Each of three small servo motors in a robot arm hangs on a plate that must slide 3 mm along the belt's direction to tension it, then clamp against the pull of a belt that transmits about 40 N. From the motor's axis, the motor has a 40 mm square flange, a 30 mm pilot 2.5 mm high and two M3 threads on a 46 mm circle, at 135° and 315° to the belt's direction; the casting has M3 threads at ±11 mm along the belt and ±26 mm across it, in a pocket at least 47 mm long and 61 mm wide. A pulley flange up to 43 mm across turns 3.7 mm from the motor's mounting face, the space is dry, and 6,000 plates are needed a year.

The pulley leaves 3.7 mm for the plate and anything on it. A 3 mm plate fits with 0.7 mm to spare, but only if the motor screws lie flush: a raised 5.5 mm head would reach in to 20.3 mm from the axis, under the 21.5 mm radius of the pulley flange. So these two holes are countersunk, which leaves 1.3 mm of metal below the cone.

The plate is 44 by 60 mm, which lets it slide the full 3 mm in its pocket. Four slots, 3.4 mm wide with 3 mm between their end centres, take the fixing screws. They stand 26 mm out, so a 7 mm washer clears the motor's flange by 2.5 mm. A 30.2 mm hole centres the motor on its pilot.

It is a flat part, laser-cut from 5052 sheet, countersunk in a jig and tumbled to take off the burrs.

The part in FreeCAD (millimetres):

```python
"""Small motor plate."""

import math
import FreeCAD as App
import Part
from FreeCAD import Vector

CLEARANCE = {2.5: 2.9, 3: 3.4, 4: 4.5, 5: 5.5, 6: 6.6, 8: 9}
SUNK_HEAD = 2.24  # ISO 10642, in diameters
FRAME_40 = dict(pcd=46, screws=(135, 315), m=3, pilot=30, plate=3, ears=(22, 52), ear_m=3)
SMALL_PLATE = (44, 60, 3)
SLOT_TRAVEL = 3  # belt tension


def polar(radius, angle):
    return radius * math.cos(math.radians(angle)), radius * math.sin(math.radians(angle))


def countersunk(m, depth):
    """A clearance hole for an ISO 10642 screw."""
    head, hole = SUNK_HEAD * m / 2, CLEARANCE[m] / 2
    points = [(0, 0.01), (head, 0.01), (head, 0), (hole, hole - head), (hole, -depth), (0, -depth), (0, 0.01)]
    profile = Part.Face(Part.makePolygon([Vector(r, 0, z) for r, z in points]))
    return profile.revolve(Vector(0, 0, 0), Vector(0, 0, 1), 360)


def slot(x, y, travel, width, height):
    """A slot along x, centred on (x, y)."""
    a, r = travel / 2, width / 2
    wire = Part.Wire([
        Part.LineSegment(Vector(x - a, y - r, 0), Vector(x + a, y - r, 0)).toShape(),
        Part.Arc(Vector(x + a, y - r, 0), Vector(x + a + r, y, 0), Vector(x + a, y + r, 0)).toShape(),
        Part.LineSegment(Vector(x + a, y + r, 0), Vector(x - a, y + r, 0)).toShape(),
        Part.Arc(Vector(x - a, y + r, 0), Vector(x - a - r, y, 0), Vector(x - a, y - r, 0)).toShape(),
    ])
    return Part.Face(wire).extrude(Vector(0, 0, height))


def motor_screws(frame):
    return [polar(frame["pcd"] / 2, angle) for angle in frame["screws"]]


def motor_plate(frame):
    """Carries a motor; its slots tension the belt."""
    length, width, corner = SMALL_PLATE
    thickness = frame["plate"]
    plate = Part.makeBox(length, width, thickness, Vector(-length / 2, -width / 2, 0))
    upright = [e for e in plate.Edges if e.BoundBox.ZLength > thickness / 2]
    plate = plate.makeFillet(corner, upright)

    cuts = [Part.makeCylinder(frame["pilot"] / 2 + 0.1, thickness)]
    dx, dy = frame["ears"]
    for x in (-dx / 2, dx / 2):
        for y in (-dy / 2, dy / 2):
            cuts.append(slot(x, y, SLOT_TRAVEL, CLEARANCE[frame["ear_m"]], thickness))
    for x, y in motor_screws(frame):
        cuts.append(countersunk(frame["m"], thickness).translated(Vector(x, y, thickness)))
    return plate.cut(cuts)


result = motor_plate(FRAME_40)
Part.show(result)
```
